Four one-way clutches in the hub use two pawls each, and one pawl should serve them all: eight a hub, 480,000 a year.

Take the pivot's centre as zero. The pawl rocks in an open-ended round seat of 1.35 mm radius, 4.7 mm deep, which wraps well past half of the pivot. The ratchets around it have tips at 25.6, 30.9 or 33.1 mm radius. In each, the pivot lies 3.3 mm inside that radius and 3.5 mm to one side.

When the pawl has risen 12 degrees from its folded place, the notch's face stands 7.54 mm from the pivot, square to the pawl, and the notch is 1.2 mm deep. A coil spring, 2.8 mm across, lifts the pawl from below, 6 mm from the pivot, with about 1 N.

The worst clutch passes 94 N m, which puts 2.3 kN along each pawl. It works in oil, and clicks whenever the clutch overruns.

The thrust runs from the notch straight to the pivot, so the pawl can be a short strut: a round boss at one end and a nearly straight blade.

The boss has a radius of 1.3 mm, 0.05 less than its seat, and bears on it directly; no pin is needed. At 4.5 mm wide the pawl has 0.2 mm of side play. The seat's pressure is 2,300 / (2.6 x 4.5) = 200 MPa.

The blade ends 7.5 mm from the pivot in a flat, square tip 1.55 mm high, which meets the notch over its whole face at about 330 MPa. It thickens to 1.8 mm at the boss. Its underside is flat, for the spring to push on.

All of this is one outline of one thickness. The pawl is pressed on its side in sintered steel, then hardened to 55 HRC against the clicking, and tumbled. That suits 480,000 a year, since nothing is left to machine.

The part in CadQuery (millimetres):

```python
"""Drive pawl."""

import cadquery as cq

BOSS_R = 1.3
PAWL_W = 4.5
PAWL_BELLY = -0.95
PAWL_TIP = [(7.5, PAWL_BELLY), (7.5, 0.6)]
PAWL_BLADE = [(0, PAWL_BELLY), *PAWL_TIP, (0, 0.85)]


blade = cq.Workplane("XY").polyline(PAWL_BLADE).close().extrude(PAWL_W)
pawl = cq.Workplane("XY").circle(BOSS_R).extrude(PAWL_W).union(blade)

result = pawl
```
